- Catches mud and water thrown back by a steered front wheel on a small show-and-work carrier, before it reaches the load. The crowd sees it.
- Datum: on the ground under the front axle, at the tyre's middle.
- Tyre 160 mm in diameter and 60 wide. It steers up to 31 degrees about a kingpin 40 mm inboard.
- Support: the underside of a cross bar, 180 mm up and 99 mm behind the axle. Two M4 screws, 76 mm apart, centred 20 mm inboard of the tyre's middle.
- A rubber flap hangs from its lower end: two M3 screws at the same spacing, 105 mm up and 223 mm behind the axle, on an upright face.
- Light load: mud, and knocks from shoes. Sun and rain.
- Four a year.

Sheet bent hot over a form needs no mould, which suits four a year. I use 2 mm ASA, since it keeps its colour in the sun and gives under a kick.

The strip starts flat under the cross bar, curves down behind the wheel and ends upright for the flap. Two bends do it: a wide one of 50 mm radius at the crown, which reads as a fender, and a tight one of 6 mm just above the flap. The slope between them keeps well away from the tyre at full lock.

At 116 mm wide and centred on the screws, it covers the 60 mm tyre with 8 mm to spare outside and 48 mm inside. The holes are 4.5 mm for the bar's screws and 3.4 mm for the flap's, cut with the outline before bending.

The model, in CadQuery:

```python
"""Front fender.

x points forward and z up; the origin is on the ground, 285 mm behind the front axle and 20 mm inboard of the tyre's middle.
"""

from math import atan2, pi, tan
import cadquery as cq

TUBE = 15
RAIL_Z = 195
CROSS_Z = RAIL_Z - TUBE
SHEET_T = 2
DECK_Z = CROSS_Z - SHEET_T
HOOD_BAR_X = 186
WING_W = 116
WING_BOLT = 38
WING_LINE = [(194, DECK_Z), (130, DECK_Z), (64, 117), (64, 97)]  # underside of a front fender
WING_FLAP_Z = 105
WING_CROWN_R = 50
CLEAR = {3: 3.4, 4: 4.5, 5: 5.5}
BOTH = (1, -1)

PLASTIC_BEND_R = 6
WING_FLAP_X = WING_LINE[-1][0] - SHEET_T

# Upper side of the sheet, with sharp corners
front, crown, bend, foot = WING_LINE
slope = atan2(crown[1] - bend[1], crown[0] - bend[0])
top_crown = (crown[0] - SHEET_T * tan(slope / 2), CROSS_Z)
top_bend = (WING_FLAP_X, bend[1] + SHEET_T * tan((pi / 2 - slope) / 2))
top_line = [(front[0], CROSS_Z), top_crown, top_bend, (WING_FLAP_X, foot[1])]

fender = (
    cq.Workplane("XZ")
    .polyline(WING_LINE + top_line[::-1])
    .close()
    .extrude(WING_W / 2, both=True)
)

# Inside and outside radii of the two bends
for (x, z), r in [
    (bend, PLASTIC_BEND_R),
    (top_bend, PLASTIC_BEND_R + SHEET_T),
    (crown, WING_CROWN_R),
    (top_crown, WING_CROWN_R + SHEET_T),
]:
    fender = fender.edges(cq.selectors.NearestToPointSelector((x, 0, z))).fillet(r)

deck_holes = (
    cq.Workplane("XY")
    .workplane(offset=DECK_Z)
    .pushPoints([(HOOD_BAR_X, s * WING_BOLT) for s in BOTH])
    .circle(CLEAR[4] / 2)
    .extrude(SHEET_T)
)
flap_holes = (
    cq.Workplane("YZ")
    .workplane(offset=WING_FLAP_X)
    .pushPoints([(s * WING_BOLT, WING_FLAP_Z) for s in BOTH])
    .circle(CLEAR[3] / 2)
    .extrude(SHEET_T)
)

result = fender.cut(deck_holes).cut(flap_holes)
```
